This tray carries the works of a 24 g toy quadcopter and is its landing gear. Datum: ground under the craft's centre, camera toward -y, mm.

- Rim z 17, under a board. Plan per quarter: half-waist 13.3, arcs R26/12° and R8.5/41.5°, arm tip 34.3 out, corner R3.
- Motors: 6 across, upright, 29 out on the diagonals, base z 10.8; leads leave below and go up through the board.
- Cell: 20 x 20 x 7, centre y 0.5, base z 5.6, on foam 2.9 high; 2.5 W of heat.
- Camera: 8 x 8 x 3, front y -13.6, axis z 17; bezel 6.3, flange 7 x 0.6.
- From each motor axis: screw 1.2, head 2.3, 9.2 inboard; lamp 1.6 at (-6.6, 2.55); cover's catch 3 wide, reaching 5.8 out, z 17.8 to 19.3; guard's ring z 8 to 11, its hook's underside z 21.1.
- Rim openings: lever 1.3 plus 1.5 travel (-x); socket 7.5 x 2.45 (rear); charge lamp (rear, x -6.2).
- 200,000 yearly.

Light weight and springy latches point to PP, injection moulded with 0.7 mm walls. Each motor gets a pod that ends in two legs. The can stands on a ledge, gripped by four crush ribs, and its leads turn in the hollow between the legs and climb a 2 mm channel on the inboard side.

The pod is 8.4 mm across and has no draft from z 8.4 to 11, so the guard's ring grips over most of its height; a short taper below leads it on.

The cell hangs in a 23 x 25 mm box whose floor is 2 mm off the ground. Slots let its heat out, and those in the side and rear walls need three slides in the mould. An unslotted strip of floor, 5 mm wide, carries the foam.

Screw heads sit in wells inside pillars that reach the board. At each arm tip a latch rises to z 20.9. Its window takes the cover's catch with 0.3 mm of play, and its top edge holds the guard's hook. Dots under two arms mark where the clockwise propellers go.

The part in CadQuery (millimetres):

```python
"""Lower shell."""

import math
import cadquery as cq

ARM = 29  # centre to motor axis
ARMS = {"front right": 225, "front left": 315, "rear left": 45, "rear right": 135}
DRAFT, LEAD_IN = 1, 0.4
RIM = 17  # top of the lower shell, underside of the flight board, axis of the lens
WAIST = 13.3
WAIST_R, WAIST_TURN = 26, 12
BAY_R, BAY_TURN = 8.5, 41.5
TIP, TIP_R = 5.3, 3
INNER_RIB_W = 1
CATCH_W = 3
CATCH_TOP = 19.3
CATCH_PLAY = 0.3
LOWER_WALL = 0.7
KEEL, KEEL_LEAN, KEEL_R = 13.1, 4, 1.3
TRAY_FLOOR = KEEL + LOWER_WALL
BOX_W, BOX_L, BOX_BOTTOM, BOX_R = 23, 25, 2, 0.6
VENT_W, VENT_PITCH, VENT_BOTTOM, VENT_TOP = 2.2, 4.4, 3.5, 10.9
FLOOR_VENT_L, FLOOR_VENT_W, SPINE_W = 7.5, 3, 5  # slots on both sides of the strip that carries the cell
REAR_VENTS = 5
POD_D, POD_BOTTOM, POD_FLARE_D = 8.4, 8, 9.8
LEG_BORE, LEG_ROOT_W, LEG_TIP_W, LEG_R = 6.5, 4.4, 3.6, 0.7
SEAT_DEEP, SEAT_MOUTH_D, LEDGE_W = 0.5, 8.4, 0.7  # over the motor's seat the pod is cored to follow its flare
DUCT_W, DUCT_REACH = 2, 4.5  # way of the motor leads
LATCH_W, LATCH_IN, LATCH_OUT, LATCH_TOP, LATCH_KNEE, LATCH_R = 8.4, 5.45, 6.75, 20.9, 15.6, 1.5
PIP_D = 0.9
PIP_H = 0.3
LAMP_AT = (-6.6, 2.55)
LAMP_D = 1.6
LAMP_GRIP = 0.06
CAMERA_W, CAMERA_DEEP, CAMERA_FRONT, CAMERA_PLAY = 8, 3, -13.6, 0.2
CAMERA_BACK = CAMERA_FRONT + CAMERA_DEEP
CAMERA_GRIP = 0.1
SADDLE_AT = 3.75
RING_D, RING_FRONT = 8.5, -16.5
BEZEL_D = 6.3
BEZEL_PLAY = 0.15
FLANGE_D = 7
FLANGE_T = 0.6
SCREW_AT, SCREW_SEAT = -9.2, RIM - 1
CLEAR_D = 1.5
WELL_D = 2.7
MOTOR_D = 6
MOTOR_SEAT = 10.8
MOTOR_PLAY = 0.2  # round the can in the pod, and over it
MOTOR_GRIP, CRUSH_RIBS, CRUSH_W, CRUSH_L, CRUSH_LEAD = 0.1, 4, 0.5, 1.7, 0.6
CLIP_H = 3
CLIP_TOP = POD_BOTTOM + CLIP_H
TAB_FOOT = 5.9
SWITCH_TURN = 90
SWITCH_H = 1.4
LEVER_W = 1.3
LEVER_TRAVEL = 1.5
SOCKET_AT = (0, 10.6)
SOCKET_W = 7.5
SOCKET_H = 2.45
CHARGE_LAMP_AT, CHARGE_LAMP_W = (-6.2, 12.5), 1.8


def tan(degrees):
    return math.tan(math.radians(degrees))


def toward(degrees):
    return cq.Vector(math.cos(math.radians(degrees)), math.sin(math.radians(degrees)), 0)


def each_arm(part, angles=tuple(ARMS.values())):
    """Copies of a part that is drawn round the motor axis."""
    shape = part.val().translate(cq.Vector(ARM, 0, 0))
    return cq.Workplane().newObject([shape.rotate(cq.Vector(0, 0, 0), cq.Vector(0, 0, 1), angle) for angle in angles])


def rounded(width, length, radius):
    return cq.Sketch().rect(width, length).vertices().fillet(radius)


def cone(bottom_r, top_r, height, at=(0, 0, 0)):
    return cq.Workplane(obj=cq.Solid.makeCone(bottom_r, top_r, height, cq.Vector(*at)))


def outline(inset=0, z=0):
    """The four-armed plan with its hollow flanks."""
    # the arcs keep their centres whatever the inset
    waist_end = 180 - WAIST_TURN
    bay_end = waist_end - BAY_TURN
    waist = cq.Vector(WAIST + WAIST_R, 0, 0)
    bay = waist + toward(waist_end) * (WAIST_R - BAY_R)
    tip = bay + toward(bay_end) * (BAY_R + TIP_R)
    flank, along = toward(bay_end - 90), toward(45)
    tip = tip + flank * ((ARM + TIP - TIP_R - tip.dot(along)) / flank.dot(along))
    waist_r, bay_r, tip_r = WAIST_R + inset, BAY_R + inset, TIP_R - inset
    half = [
        waist + toward(waist_end) * waist_r,
        bay + toward((waist_end + bay_end) / 2) * bay_r,
        bay + toward(bay_end) * bay_r,
        tip + toward(bay_end - 180) * tip_r,
        tip + toward((bay_end - 180 + 45) / 2) * tip_r,
        tip + toward(45) * tip_r,
    ]
    half = [(p.x, p.y) for p in half]
    points = [(WAIST - inset, 0)] + half + [(y, x) for x, y in reversed(half)]
    plan = cq.Workplane("XY", origin=(0, 0, z)).moveTo(half[0][0], -half[0][1])
    for _ in range(4):
        p = points
        plan = (
            plan.threePointArc(p[0], p[1])
            .threePointArc(p[2], p[3])
            .lineTo(*p[4])
            .threePointArc(p[5], p[6])
            .lineTo(*p[7])
            .threePointArc(p[8], p[9])
            .lineTo(*p[10])
            .threePointArc(p[11], p[12])
        )
        points = [(-y, x) for x, y in points]
    return plan.close().val()


def lower_form(inset=0):
    """The lower shell's tray and belly box, or with an inset the room in them."""
    top, corner = KEEL + 2 * LOWER_WALL, BOX_R - inset / 2
    belly = (
        cq.Workplane("XY", origin=(0, 0, top))
        .placeSketch(rounded(BOX_W - 2 * inset, BOX_L - 2 * inset, corner + 0.3))
        .extrude(-(top - BOX_BOTTOM - inset), taper=DRAFT)
        .faces("<Z").edges().fillet(corner)
    )
    bottom = KEEL + inset
    lean = (RIM - bottom) * tan(KEEL_LEAN)
    tray = cq.Solid.makeLoft([outline(inset, RIM), outline(inset + lean, bottom)])
    return cq.Workplane(obj=tray).faces("<Z").edges().fillet(KEEL_R - inset).union(belly)


def camera_housing(way, wall):
    """Half of the box round the camera: way is 1 for the brow, -1 for the chin. Without a wall it is the pocket."""
    half = CAMERA_W / 2 + CAMERA_PLAY + wall
    lean = half * tan(DRAFT)
    front = CAMERA_FRONT - CAMERA_PLAY - wall - lean
    back = CAMERA_BACK - wall
    plan = cq.Workplane("XY", origin=(0, (front + back) / 2, RIM))
    if not wall:
        return plan.rect(2 * (half + lean), back - front).extrude(way * half, taper=DRAFT)
    return (
        plan.placeSketch(rounded(2 * (half + lean), back - front, wall + 0.2))
        .extrude(way * half, taper=DRAFT)
        .faces(">Z" if way > 0 else "<Z").edges().fillet(0.9 * wall)
    )


def half_ring(way, diameter, back, front=RING_FRONT):
    """Half of the ring round the bezel."""
    return (
        cq.Workplane("XZ", origin=(0, back, RIM))
        .moveTo(-diameter / 2, 0)
        .threePointArc((0, way * diameter / 2), (diameter / 2, 0))
        .close()
        .extrude(back - front)
    )


def bezel_seat(way):
    return half_ring(way, BEZEL_D + 2 * BEZEL_PLAY, CAMERA_FRONT).union(
        half_ring(way, FLANGE_D + 2 * BEZEL_PLAY, CAMERA_FRONT, CAMERA_FRONT - FLANGE_T - BEZEL_PLAY)
    )


def crush_ribs(root_d):
    """They grip the can and give at their crests, so that the wall round them isn't stretched"""
    deep, top = (root_d - MOTOR_D + MOTOR_GRIP) / 2, CRUSH_L + 2 * CRUSH_LEAD
    rib = (
        cq.Workplane("XZ", origin=((MOTOR_D - MOTOR_GRIP) / 2, CRUSH_W / 2, 0))
        .polyline([(0, 0), (deep, 0), (deep, top), (CRUSH_LEAD, top), (0, CRUSH_L)])
        .close()
        .extrude(CRUSH_W)
    )
    turns = [(k + 0.5) * 360 / CRUSH_RIBS for k in range(CRUSH_RIBS)]
    return cq.Workplane().newObject([rib.rotate((0, 0, 0), (0, 0, 1), turn).val() for turn in turns])


def camera_ribs(way):
    """Crush ribs in one half of the camera's pocket: one on each side of the head, and two that it beds on"""
    crest, far = (CAMERA_W - CAMERA_GRIP) / 2, CAMERA_W / 2 + CAMERA_PLAY + 0.2
    sides = (
        cq.Workplane("XZ", origin=(0, CAMERA_FRONT + 0.1, RIM))
        .polyline([(far, 0), (far, way * far), (crest, way * far), (crest, way * 2 * CRUSH_LEAD)])
        .close()
        .extrude(-CRUSH_W)
        .mirror("YZ", union=True)
    )
    saddles = (
        cq.Workplane("XY", origin=(0, CAMERA_FRONT - 2 * CAMERA_PLAY + (CAMERA_DEEP - 1) / 2, RIM + way * crest))
        .rarray(2 * SADDLE_AT, 1, 2, 1)
        .rect(INNER_RIB_W, CAMERA_DEEP - 1)
        .extrude(way * (far - crest))
    )
    return sides.union(saddles)


def vents():
    """Slots in the sides of the belly box; the last runs on across the floor."""
    return (
        cq.Workplane("YZ", origin=(-BOX_W / 2 - 1, 0, 0))
        .pushPoints([(k * VENT_PITCH, (VENT_TOP + VENT_BOTTOM) / 2) for k in range(-2, 2)])
        .slot2D(VENT_TOP - VENT_BOTTOM, VENT_W, 90)
        .pushPoints([(2 * VENT_PITCH, VENT_TOP / 2)])
        .slot2D(VENT_TOP, VENT_W, 90)
        .extrude(BOX_W + 2)
    )


def rear_vents():
    return (
        cq.Workplane("XZ", origin=(0, 0, (VENT_TOP + VENT_BOTTOM) / 2))
        .rarray(VENT_PITCH, 1, REAR_VENTS, 1)
        .slot2D(VENT_TOP - VENT_BOTTOM, VENT_W, 90)
        .extrude(-(BOX_L / 2 + 1))
    )


def rim_notches():
    """Openings for the switch lever, the charge socket and the charge lamp"""
    notches = []
    for turn, x, width, depth in ((SWITCH_TURN, 0, LEVER_W + LEVER_TRAVEL + 1, SWITCH_H + 0.2), (0, SOCKET_AT[0], SOCKET_W + 0.7, SOCKET_H + 0.15),
                                  (0, CHARGE_LAMP_AT[0], CHARGE_LAMP_W, SWITCH_H)):
        low = width / 2 - depth / tan(87)
        notch = (
            cq.Workplane("XZ", origin=(x, WAIST + 2, RIM))
            .polyline([(-width / 2, 0), (-low, -depth), (low, -depth), (width / 2, 0)])
            .close()
            .extrude(4)
            .rotate((0, 0, 0), (0, 0, 1), turn)
        )
        notches.append(notch.val())
    return cq.Workplane().newObject(notches)


def latch_window():
    """The opening in a latch that takes the upper shell's catch"""
    return (
        cq.Workplane("XY", origin=(TIP - 0.03 + 3 / 2, 0, KEEL))
        .rect(3, CATCH_W + 0.5)
        .extrude(CATCH_TOP + CATCH_PLAY - KEEL, taper=DRAFT)
    )


def pod_body(z, height, taper=0, grow=0):
    """A motor pod with the duct on its inboard side."""
    reach = DUCT_REACH + LOWER_WALL + grow
    duct = (
        cq.Workplane("XY", origin=(-reach / 2, 0, z))
        .placeSketch(rounded(reach, DUCT_W + 2 * (LOWER_WALL + grow), 1.2 + grow))
        .extrude(height, taper=taper)
    )
    return cq.Workplane("XY", origin=(0, 0, z)).circle(POD_D / 2 + grow).extrude(height, taper=taper).union(duct)


floor, seat_r = KEEL + LOWER_WALL / 2, MOTOR_D / 2 + MOTOR_PLAY

legs = (
    cq.Workplane("XZ", origin=(0, POD_D, 0))
    .polyline([(-LEG_TIP_W / 2, 0), (LEG_TIP_W / 2, 0), (LEG_ROOT_W / 2, POD_BOTTOM + 1), (-LEG_ROOT_W / 2, POD_BOTTOM + 1)])
    .close()
    .extrude(2 * POD_D)
    .edges("|Y and <Z").fillet(LEG_R)
    .intersect(cone(POD_D / 2 - POD_BOTTOM * tan(DRAFT), POD_D / 2, POD_BOTTOM + LEAD_IN))
)

pod = (
    pod_body(POD_BOTTOM + LEAD_IN, CLIP_H - LEAD_IN)  # the guard's seat has no draft
    .union(pod_body(POD_BOTTOM + LEAD_IN, -LEAD_IN, taper=25))
    .union(pod_body(floor, CLIP_TOP - floor, taper=2, grow=(floor - CLIP_TOP) * tan(2)))
    .union(cone(POD_D / 2, POD_FLARE_D / 2, floor - CLIP_TOP, (0, 0, CLIP_TOP)))
    .union(legs)
)

# its top is bevelled inward, to lead the catch in
latch_side = (
    cq.Workplane("XZ", origin=(0, LATCH_W, 0))
    .polyline([(TIP - 1.6, floor), (TAB_FOOT, floor), (LATCH_OUT + 0.2, LATCH_KNEE), (LATCH_OUT + 0.2, LATCH_TOP),
               (LATCH_IN + 0.5, LATCH_TOP), (LATCH_IN, LATCH_TOP - 0.9), (LATCH_IN - 0.05, RIM), (TIP - 1.6, RIM)])
    .close()
    .extrude(2 * LATCH_W)
)
latch_front = (
    cq.Workplane("YZ", origin=(0, 0, LATCH_TOP / 2 + 0.05))
    .placeSketch(rounded(LATCH_W + 0.1, LATCH_TOP, LATCH_R))
    .extrude(2 * LATCH_OUT)
)
latch = (
    cq.Workplane("XY", origin=(0, 0, RIM))
    .placeSketch(rounded(2 * LATCH_OUT, LATCH_W, 1.1))
    .extrude(RIM - KEEL, taper=DRAFT)
    .mirror("XY", (0, 0, RIM), union=True)
    .intersect(latch_side)
    .intersect(latch_front)
    .cut(latch_window())
)

pillar = cone(WELL_D / 2 + LOWER_WALL + 0.05, WELL_D / 2 + LOWER_WALL - 0.05, RIM - floor, (SCREW_AT, 0, floor))

ledge, under = MOTOR_D / 2 - LEDGE_W, MOTOR_SEAT - LOWER_WALL
duct = cq.Workplane("XY", origin=(-DUCT_REACH / 2, 0, MOTOR_SEAT)).placeSketch(rounded(DUCT_REACH, DUCT_W, 0.5))
bores = (
    cq.Workplane("XZ")  # hollow between the legs, ledge, ribbed seat for the can
    .polyline([(0, 0), (LEG_BORE / 2 + 0.15, 0), (LEG_BORE / 2, under), (ledge, under), (ledge + 0.05, MOTOR_SEAT),
               (seat_r, MOTOR_SEAT), (seat_r + 0.02, MOTOR_SEAT + SEAT_DEEP), (SEAT_MOUTH_D / 2, TRAY_FLOOR), (SEAT_MOUTH_D / 2 + 0.02, TRAY_FLOOR + 1),
               (0, TRAY_FLOOR + 1)])
    .close()
    .revolve(360, (0, 0, 0), (0, 1, 0))
    .cut(crush_ribs(SEAT_MOUTH_D).translate((0, 0, MOTOR_SEAT)))
    .union(duct.extrude(TRAY_FLOOR + 1 - MOTOR_SEAT, combine=False, taper=-DRAFT))
    .union(duct.extrude(POD_BOTTOM - MOTOR_SEAT, combine=False))
    .union(cone(WELL_D / 2 + 0.05, WELL_D / 2, SCREW_SEAT - KEEL, (SCREW_AT, 0, KEEL)))
    .union(cq.Workplane("XY", origin=(SCREW_AT, 0, KEEL)).circle(CLEAR_D / 2).extrude(RIM - KEEL))
    .union(cq.Workplane("XY", origin=(*LAMP_AT, KEEL)).circle((LAMP_D - LAMP_GRIP) / 2).extrude(LOWER_WALL))
)

floor_vents = (
    cq.Workplane("XY", origin=(0, -VENT_PITCH / 2, BOX_BOTTOM))
    .rarray(SPINE_W + FLOOR_VENT_L, VENT_PITCH, 2, 4)
    .slot2D(FLOOR_VENT_L, FLOOR_VENT_W)
    .extrude(LOWER_WALL)
)
pip = cone(PIP_D / 2 - PIP_H / 2, PIP_D / 2, PIP_H, (LAMP_AT[0], -LAMP_AT[1], KEEL - PIP_H))

shell = (
    lower_form()
    .union(each_arm(pod))
    .union(each_arm(latch))
    .union(camera_housing(-1, LOWER_WALL))
    .union(half_ring(-1, RING_D, CAMERA_FRONT - LOWER_WALL / 2))
    .cut(lower_form(LOWER_WALL))
    .cut(camera_housing(-1, 0))
    .cut(bezel_seat(-1))
    .union(camera_ribs(-1))
    .union(each_arm(pillar))
    .cut(each_arm(bores))
    .cut(vents())
    .cut(rear_vents())
    .cut(floor_vents)
    .cut(rim_notches())
    .union(each_arm(pip, (ARMS["front left"], ARMS["rear right"])))
)

result = shell
```
